- Job: supports the inner end of a rear wheel's cross beam inside a vehicle's welded chassis. One stands on each side of the vehicle.
- Datum: the lower front corner of its bay. Cross walls stand at 0 and 1,010 mm, the floor plate's top is at height 0 and the deck's underside at 435. All four are steel plate, 20 thick.
- The beam stands on the deck. Its two 15 mm webs end above the girder, centred 582.5 and 717.5 from the datum.
- Load: the beam's end presses down with 285 kN when one wheel carries 12.5 t, and with up to 460 kN under side load as well.
- The turret's slewing ring stands on the deck too, over the girder from 283 to 577 from the datum. With the boom out to that side, it presses down there with up to 135 kN.
- Two 16 mm steering hoses cross the girder's plane about 365 high: 925 from the datum on the right of the vehicle, 375 on the left.
- A lug for the steering cylinder, 50 thick, is welded between the girder's outer face and the chassis's side wall, and takes 51 kN across the vehicle. It lies 305 to 355 high, and 740 to 880 from the datum on the right, 420 to 560 on the left.
- Wet, salty surroundings; 24 a year.

The loads come down through the deck, under the beam's two webs and under the slewing ring, and must reach the cross walls and the floor. An upright plate that fills the bay does this directly, so I use S355, 1,010 x 435 x 20, cut flat and welded round its edges.

As a beam between the cross walls, it sees 460 kN x 650 x 360 / 1,010 = 107 kNm from the wheel's beam, and 135 kN x 430 x 360 / 1,010 = 21 kNm more from the slewing ring. The plate alone then has 202 MPa at the beam and about 260 at the front hose hole, before deck and floor help as flanges. At this thickness S355 yields at 345.

The hoses need one hole on each side of the vehicle, but at different places. I cut both in every plate, so one piece serves left and right. They are 100 across, which leaves room for the hoses' slope and their end fittings. Their centres are 355 high. Beside the rear hole the shear is 354 kN over 335 x 20, or 53 MPa, so the second hole costs little.

The holes aren't centred on the hoses. If they were, the steering lug's upper corner would lie 5 over the rim of the hole beside it, and its weld couldn't be closed there. So I set the holes' centres 15 further from the beam, at 360 and 940 from the datum. The lug then stands 10 clear, and the hoses pass 15 off centre. Between the rear hole and the cross wall 20 of plate is left, which is room for that wall's weld.

The model, in build123d:

```python
"""Rear girder, drawn flat in the vehicle's coordinates: x runs back from its front and y up from the ground. The brief's datum lies at x = 3,070, y = 420."""

from build123d import *

REAR_AXLE = 3720
DECK_Z = 875
DECK_T = 20
SILL_Z = DECK_Z - DECK_T
BELLY_Z = 400
TUB_START = 300
WEB_T = 20
BULKHEADS = (TUB_START, 1700, 3050, 4080)
GIRDER_WAY = (290, 775)  # the hose holes' distance from the axle, which keeps them 10 clear of the steering lug, and their height


def spots(points, z=0):
    return [Pos(x, y, z) for x, y in points]


def holes(d, points):
    with Locations(*spots(points)):
        Circle(d / 2, mode=Mode.SUBTRACT)


def span(x0, x1, y0, y1, radius=0, mode=Mode.ADD):
    with Locations(((x0 + x1) / 2, (y0 + y1) / 2)):
        if radius:
            RectangleRounded(x1 - x0, y1 - y0, radius, mode=mode)
        else:
            Rectangle(x1 - x0, y1 - y0, mode=mode)


start = BULKHEADS[2] + WEB_T
end = BULKHEADS[3]
foot = BELLY_Z + WEB_T
axle = REAR_AXLE
t = WEB_T

reach, z = GIRDER_WAY
with BuildPart() as plate:
    with BuildSketch():
        span(start, end, foot, SILL_Z)
        holes(100, [(y, z) for y in (axle - reach, axle + reach) if start < y < end])
    extrude(amount=t)

result = plate.part
```
